Background: a stepper motor turns a hollow rotary table through one spur stage, 5:1. The pinion shaft is driven from below by a clamp coupling. Distances are from the shaft's lower end, in mm.

- Coupling: bore 8, on the first 7.
- Two ball bearings, 10 × 19 × 5, at 7.5–12.5 and 16.5–21.5; inner rings 12.9 outside.
- Ring gear: 85 teeth, module 0.8, 20°, at 22–28.5, with its lowest 0.8 chamfered; centre distance 40.8.
- The shaft is pushed up into mesh when the gear case is already closed.
- Torque: 1.3 N m peak, reversing. Mesh play is set to 0.01.
- Grease for life; 100 pieces a year.

Ratio and module give 17 teeth, just enough to avoid real undercut at 20°. The peak tooth force is 1.3 / 0.0068 ≈ 190 N. Over the 5.4 mm where both gears have full depth, root stress is about 190 / (5.4 × 0.8 × 0.3) ≈ 150 MPa. Bending is easy, so I harden the teeth for wear: this small gear turns five times for each turn of the table.

Teeth and shaft are one piece of 42CrMo4, turned, hobbed, hardened and ground. A separate gear would need a bore and a key in an 11.6 root. The teeth are 7.5 wide, the lowest 0.5 of it a shoulder, and overlap the ring gear by 0.5 at the upper end. Their top ends are chamfered 0.8, so they find the gaps when the shaft is pushed in blind.

The lower tooth ends are also the shoulder for the upper bearing. At full height they are too tall for that: they reach 15.2, past the 12.9 inner ring, and turn only about 0.2 above the seal. So the lowest 0.5 of the teeth is turned down to 12.5, which stays on the inner ring and leaves about 0.7 between the full teeth and the seal. That gives up the overlap at the lower end, but the ring gear's own chamfer reaches up to 22.8, so the 5.4 of full depth stays.

The bearing seat is drawn at 10.01 but must be ground to k5, 10.001 to 10.007, for a light press; a true 10.01 could take up all the play in these small bearings. A neck of 8.8, 1.2 long, lets the wheel run out before the teeth. The stub is 7.98 for the coupling.

CAD program (FreeCAD, mm):

```python
"""Pinion."""

import math
import FreeCAD as App
import Part
from FreeCAD import Vector

EDGE = 0.5  # edge chamfers and lead-ins
SHAFT_D = 8
SHAFT_PLAY = 0.02
MODULE = 0.8
PINION_TEETH = 17
BACKLASH = 0.005
PINION_BORE = 10
PINION_BEARING_W = 5
PINION_SPAN = 9
PINION_STUB_L = 7
PINION_FACE = 7.5
TOOTH_LEAD = 0.8
PINION_NECK_D, PINION_NECK_L, PINION_NECK_R = 8.8, 1.2, 0.5  # relief for grinding
PINION_SHOULDER_D, PINION_SHOULDER_L = 12.5, 0.5  # the teeth's lower ends, turned down to meet only the bearing's inner ring
PINION_SEAT_D = PINION_BORE + 0.01  # drawn oversize to show the press; ground to k5, 10.001 to 10.007
PINION_BEARINGS_AT = PINION_STUB_L + EDGE
PINION_TEETH_AT = PINION_BEARINGS_AT + PINION_SPAN + PINION_BEARING_W
O = Vector(0, 0, 0)
Z = Vector(0, 0, 1)
SIDES = (-1, 1)


def turned(*outline):
    """A half section of (diameter, z) corners; a third number chamfers that corner."""
    corners, points = [Vector(p[0] / 2, 0, p[1]) for p in outline], []
    for k, (p, c) in enumerate(zip(outline, corners)):
        beside = corners[k - 1], corners[(k + 1) % len(corners)]
        points += [c + (n - c).normalize() * p[2] for n in beside] if len(p) > 2 else [c]
    return Part.Face(Part.makePolygon(points + [points[0]]))


def mouths(part, d, *heights):
    """The circular edges of that diameter at those heights."""
    return [e for e in part.Edges if isinstance(e.Curve, Part.Circle) and abs(2 * e.Curve.Radius - d) < 1e-4 and any(abs(e.Curve.Center.z - z) < 1e-4 for z in heights)]


def gear_outline(teeth):
    """Involute teeth of 20 degrees, the first on the x axis."""
    pitch_r, pressure = MODULE * teeth / 2, math.radians(20)
    base_r, root_r, tip_r = pitch_r * math.cos(pressure), pitch_r - 1.25 * MODULE, pitch_r + MODULE
    start_r, step = max(base_r, root_r), 2 * math.pi / teeth

    def flank(r, middle, side):
        roll = math.acos(base_r / max(r, base_r))
        half = (math.pi * MODULE / 2 - BACKLASH) / (2 * pitch_r) + math.tan(pressure) - pressure - math.tan(roll) + roll
        return Vector(r * math.cos(middle + side * half), r * math.sin(middle + side * half), 0)

    edges = []
    for a in (k * step for k in range(teeth)):
        for side in SIDES:
            edges.append(Part.Arc(*[flank(r, a, side) for r in (start_r, pitch_r, tip_r)]).toShape())
            if start_r > root_r:
                edges.append(Part.makeLine(flank(root_r, a, side), flank(start_r, a, side)))
        edges.append(Part.Arc(*[flank(tip_r, a, side) for side in (-1, 0, 1)]).toShape())
        edges.append(Part.makeLine(flank(root_r, a, 1), flank(root_r, a + step, -1)))
    return Part.Face(Part.Wire(Part.sortEdges(edges)[0]))


def tooth_lead(teeth, z, way):
    """The ring that chamfers the teeth's ends at z, where they slide into mesh; way: 1 on top, -1 below."""
    tip_d = MODULE * (teeth + 2)
    return turned((tip_d - 4 * TOOTH_LEAD, z + way * TOOTH_LEAD), (tip_d + 2 * TOOTH_LEAD, z + way * TOOTH_LEAD), (tip_d + 2 * TOOTH_LEAD, z - 2 * way * TOOTH_LEAD))


PINION_STEPS = [(SHAFT_D - SHAFT_PLAY, 0, EDGE), (SHAFT_D - SHAFT_PLAY, PINION_STUB_L), (PINION_SEAT_D, PINION_STUB_L, EDGE), (PINION_SEAT_D, PINION_TEETH_AT - PINION_NECK_L),
                (PINION_NECK_D, PINION_TEETH_AT - PINION_NECK_L), (PINION_NECK_D, PINION_TEETH_AT)]


def make_pinion():
    shaft = turned(*PINION_STEPS, (0, PINION_TEETH_AT), (0, 0)).revolve(O, Z, 360)
    gear = gear_outline(PINION_TEETH).translated(Z * PINION_TEETH_AT).extrude(Z * PINION_FACE)
    pinion = shaft.fuse(gear).removeSplitter()
    pinion = pinion.cut(tooth_lead(PINION_TEETH, PINION_TEETH_AT + PINION_FACE, 1).revolve(O, Z, 360))
    low, high = PINION_TEETH_AT - PINION_SHOULDER_L, PINION_TEETH_AT + PINION_SHOULDER_L  # the cut starts below the teeth, in free air
    shoulder = turned((PINION_SHOULDER_D, low), (2 * PINION_SHOULDER_D, low), (2 * PINION_SHOULDER_D, high), (PINION_SHOULDER_D, high))
    pinion = pinion.cut(shoulder.revolve(O, Z, 360)).removeSplitter()
    return pinion.makeFillet(PINION_NECK_R, mouths(pinion, PINION_NECK_D, PINION_TEETH_AT - PINION_NECK_L, PINION_TEETH_AT))


result = make_pinion()
Part.show(result)
```
